This block carries the camera of a pipe crawler at the end of its lifting arms. Datum: the camera drive's axis, at the block's front face; x forward, y left, z up.

In front, a camera drive centres on a 54 mm spigot and seals on a flange 62 across, with M3 screws at y ±27, z ±22.5 and a hole for a 3 mm dowel at y 21, z 24.2. Its gear cup reaches back to x -22.5, and a 16 mm motor at z 15.25 to x -70.5. Four arms pivot on bolts at x -79, z 17 and x -29, z -6, on both sides; the arms' inner faces lie at y ±33, and each carries the flange of a bush, 20 across and 0.93 thick, on the block's side. Each bolt has a 12 mm shoulder and an M8 x 1 thread, and clamps with 6.3 kN.

A lamp bar stands on top, its leads entering at x -59, between two M4 screws at y ±22. A 62 x 30 circuit board must be reachable from below. At the rear come an M12 x 1.5 cable gland and an M8 x 1 fill valve. The underside, closed, must stay above z -40. Expect 1 bar, inside or out. Yearly need: 150.

I mill it from 6061-T6 and black anodise it. The block is 93 long, 64 wide and 70 high, which leaves 1 mm to the arms on each side: 0.93 for the bushes' flanges and 0.07 of play.

One pocket, 69 x 32, opens downwards, so the board can stand on a cover there. The 54 mm bore from the front is 23 deep and breaks into the pocket, and the motor passes through.

The pocket is no wider because of the pivots. Its side walls are 16 thick, and each bolt hole ends 13.7 deep, so all four threads are blind and need no seal. Every bolt's shoulder stands in a 12 mm seat bored 1.5 deep, which takes side load off the thread. The clamping force gives 6,300 / 55 = 115 MPa on that seat, well within the alloy.

Grooves for O-rings surround the front bore, the lower opening and the 6 mm lead hole on top. A 3 mm dowel lets the camera drive seat one way up only. The sides have shallow sunk panels.

The part in build123d (millimetres):

```python
"""Head block. Its origin is the brief's datum; LIFT_X, LIFT_Z, LINK_X, LINK_Z, HEAD_X and CAMERA_Z count from the ground under the crawler's middle axle."""

from build123d import *

LIFT_X, LIFT_Z = -98, 155  # driven pivot of the upper arms
LINK_X, LINK_Z = -48, 132  # rear pivot of the lower arms
ARM_RUN, ARM_RISE = 280, 47  # from an arm's rear pivot to its front pivot, folded
HEAD_X = 261
CAMERA_Z = 185
PITCH = {2: 0.4, 2.5: 0.45, 3: 0.5, 4: 0.7, 5: 0.8, 6: 1, 8: 1}  # M8 is the fine thread
GROOVE = {1: (1.5, 0.75), 1.5: (2, 1.15), 2: (2.5, 1.55)}  # O-ring cord: width and depth of its groove
SLIP_FIT = 0.03
LEAD_IN = 0.5
PRESS_FIT = 0.03
GLAND_D = 12
VALVE_D = 8
DOWEL_D, DOWEL_L, DOWEL_PROUD = 3, 8, 2.5  # ISO 2338
BLOCK_Y = 32  # half width of the block
PIVOT_D = 12
PIVOT_PILOT = 1.5
PIVOT_TAP = 10.6
HEAD_REAR = -93
HEAD_BOTTOM = -36
HEAD_TOP = 34
HEAD_CHAMFER = 3.5
HEAD_EDGE = 1.5
HEAD_PANEL = 1.5
HEAD_PIVOTS = [(x + ARM_RUN - HEAD_X, z + ARM_RISE - CAMERA_Z) for x, z in ((LIFT_X, LIFT_Z), (LINK_X, LINK_Z))]
HEAD_ROOM, HEAD_ROOM_X, HEAD_CEILING, HEAD_BORE_DEPTH = (69, 32, 8), -50.5, 27, 23
HEAD_SEAM = (75, 38, 11)
HEAD_COVER_SCREWS = [(x, y) for x in (-86, -50, -14) for y in (-26, 26)]
HEAD_GLAND_Z, HEAD_VALVE_Z = -8, 14
LAMP_PORT_X, LAMP_PORT_D, LAMP_SEAM = -59, 6, 9.5
CRESCENT_SCREWS = [(LAMP_PORT_X, -22), (LAMP_PORT_X, 22)]
FLANGE_SCREWS = [(y, z) for y in (-27, 27) for z in (-22.5, 22.5)]
FLANGE_DOWEL = (21, 24.2)  # the camera drive seats one way up only
SPIGOT_D = 54
FLANGE_SEAM = 57.5
BELOW, ABOVE = (Align.CENTER, Align.CENTER, Align.MAX), (Align.CENTER, Align.CENTER, Align.MIN)


def level(z, way=1):
    """A face that looks up (or down); its points are x, y."""
    return lambda x=0, y=0: Location(Plane((x, y, z), (1, 0, 0), (0, 0, way)))


def flank(y, way):
    """A face that looks left (1) or right (-1); its points are x, z."""
    return lambda x=0, z=0: Location(Plane((x, y, z), (1, 0, 0), (0, way, 0)))


def end(x, way=1):
    """A face that looks forward (or back); its points are y, z."""
    return lambda y=0, z=0: Location(Plane((x, y, z), (0, 1, 0), (way, 0, 0)))


def on(face, points):
    return [face(*point) for point in points]


def drill(places, d, depth):
    with Locations(*places):
        Cylinder(d / 2, depth, align=BELOW, mode=Mode.SUBTRACT)


def tap(places, m, depth):
    """A blind thread, with the core hole that runs on under it."""
    drill(places, m - PITCH[m], depth + 1.6 * PITCH[m])
    drill(places, m, depth)


def countersink(places, d, head, through):
    drill(places, d, through)
    with Locations(*places):
        Cone(d / 2, head / 2, (head - d) / 2, align=BELOW, mode=Mode.SUBTRACT)


def fit_bore(places, d, depth):
    """The bore for a bearing, bush, pin or spigot, with its lead-in."""
    countersink(places, d, d + 2 * LEAD_IN, depth)


def ream(places, d, depth):
    """A blind reamed hole, with the drilled hole that runs on under it."""
    drill(places, round(d - 0.25, 1), depth + 0.6)
    drill(places, d, depth)


def dowel_holes(places, pressed):
    """A dowel is pressed into one piece, and slips into the other."""
    ream(places, *((DOWEL_D - PRESS_FIT, DOWEL_L - DOWEL_PROUD) if pressed else (DOWEL_D + SLIP_FIT, DOWEL_PROUD + 0.3)))


def pocket(place, outline, depth):
    extrude(place * outline, depth, dir=-Plane(place).z_dir, mode=Mode.SUBTRACT)


def oblong(length, width, radius, grow=0):
    with BuildSketch() as outline:
        RectangleRounded(length + 2 * grow, width + 2 * grow, radius + grow)
    return outline.sketch


def disc(d, grow=0):
    with BuildSketch() as outline:
        Circle(d / 2 + grow)
    return outline.sketch


def groove(place, outline, sizes, cord):
    """An O-ring groove along outline(*sizes)."""
    width, depth = GROOVE[cord]
    with BuildSketch() as band:
        add(outline(*sizes, grow=width / 2))
        add(outline(*sizes, grow=-width / 2), mode=Mode.SUBTRACT)
    pocket(place, band.sketch, depth)


PIVOT_SEAT = BLOCK_Y - PIVOT_PILOT

with BuildSketch() as panel:  # the sunk panel on each side
    Polygon((-52, 25.5), (-10, 25.5), (-6, 20), (-6, -33), (-27, -33), (-52, -22), align=None)
    fillet(panel.vertices(), 3.5)
    with Locations(HEAD_PIVOTS[1]):
        Circle(10, mode=Mode.SUBTRACT)
with BuildPart() as block:
    with Locations((HEAD_REAR / 2, 0, HEAD_BOTTOM)):
        Box(-HEAD_REAR, 2 * BLOCK_Y, HEAD_TOP - HEAD_BOTTOM, align=ABOVE)
    chamfer(block.edges().filter_by(Axis.X).group_by(Axis.Z)[-1], HEAD_CHAMFER)
    chamfer(block.edges().filter_by(Axis.Z).group_by(Axis.X)[-1], HEAD_EDGE)
    chamfer(block.faces().sort_by(Axis.Z)[-1].edges().sort_by(Axis.X)[-1], HEAD_EDGE)
    under = level(HEAD_BOTTOM, -1)
    pocket(under(HEAD_ROOM_X, 0), oblong(*HEAD_ROOM), HEAD_CEILING - HEAD_BOTTOM)
    groove(under(HEAD_ROOM_X, 0), oblong, HEAD_SEAM, 1.5)
    tap(on(under, HEAD_COVER_SCREWS), 3, 6)
    fit_bore([end(0)()], SPIGOT_D, HEAD_BORE_DEPTH)
    groove(end(0)(), disc, (FLANGE_SEAM,), 1)
    tap(on(end(0), FLANGE_SCREWS), 3, 6)
    dowel_holes([end(0)(*FLANGE_DOWEL)], pressed=True)
    for side in (1, -1):
        pocket(flank(side * BLOCK_Y - HEAD_PANEL * (side > 0), -1)(), panel.sketch, HEAD_PANEL)
        drill(on(flank(side * BLOCK_Y, side), HEAD_PIVOTS), PIVOT_D, PIVOT_PILOT)
        tap(on(flank(side * PIVOT_SEAT, side), HEAD_PIVOTS), 8, PIVOT_TAP)
    wall = HEAD_ROOM_X - HEAD_ROOM[0] / 2 - HEAD_REAR
    drill([end(HEAD_REAR, -1)(0, HEAD_GLAND_Z)], GLAND_D, wall)  # M12 x 1.5
    drill([end(HEAD_REAR, -1)(0, HEAD_VALVE_Z)], VALVE_D, wall)  # M8 x 1
    tap(on(level(HEAD_TOP), CRESCENT_SCREWS), 4, 9.2)
    drill([level(HEAD_TOP)(LAMP_PORT_X, 0)], LAMP_PORT_D, HEAD_TOP - HEAD_CEILING)  # passes the plugs on the lamp bar's leads
    groove(level(HEAD_TOP)(LAMP_PORT_X, 0), disc, (LAMP_SEAM,), 1.5)

result = block.part
```
